- Carries heat from the power transistors of a motor controller into the lid of its cast aluminium case.
- Datum: centre of the 130 × 48 mm circuit board, x along it.
- The transistors sit on the board's face toward the lid. Board and lid are 2.7 mm apart.
- Lid bosses, 8 mm across, support the board at x −48 and 28, y ±18.
- 36 transistors, each losing about 1.1 W in conduction at rated current; switching losses come on top.
- The board is at 48 V and the lid is metal, so the two must stay insulated.
- Vibration; air outside up to 40 °C.
- One controller per arm, four arms: 20,000 a year.

The gap is fixed by the bosses but the transistors' tops are uneven, so the filler must be soft, insulating and a little too thick. A silicone gap filler of 3 mm, pressed to 2.7 mm, is squeezed by a tenth. It touches the lid everywhere, and the transistors sink into it without the board being bent.

Heat flow grows with area, so the pad fills the space between the bosses. These end at x −44 and 24; the pad runs from −43.5 to 23.5, leaving 0.5 mm at each end. Across the board it is 44 mm wide, 2 mm inside each edge. The pad therefore does not lie under a boss, where it would hold the board off its seat.

The shape is a plain rectangle with 2 mm corners, cut from self-adhesive sheet on a steel-rule die. The adhesive holds it to the lid while the board is fitted.

The model, in CadQuery:

```python
"""Thermal pad. Drawn at its free thickness; the board squeezes it by a tenth, and the transistors sink into it."""

import cadquery as cq

PAD_FREE = 3

THERMAL_PAD = (-43.5, 23.5, -22, 22, 2)
u0, u1, v0, v1, radius = THERMAL_PAD
thickness = PAD_FREE

result = (
    cq.Workplane("XY", origin=(u0, v0, 0))
    .rect(u1 - u0, v1 - v0, centered=False)
    .extrude(thickness)
    .edges("|Z")
    .fillet(radius)
)
```
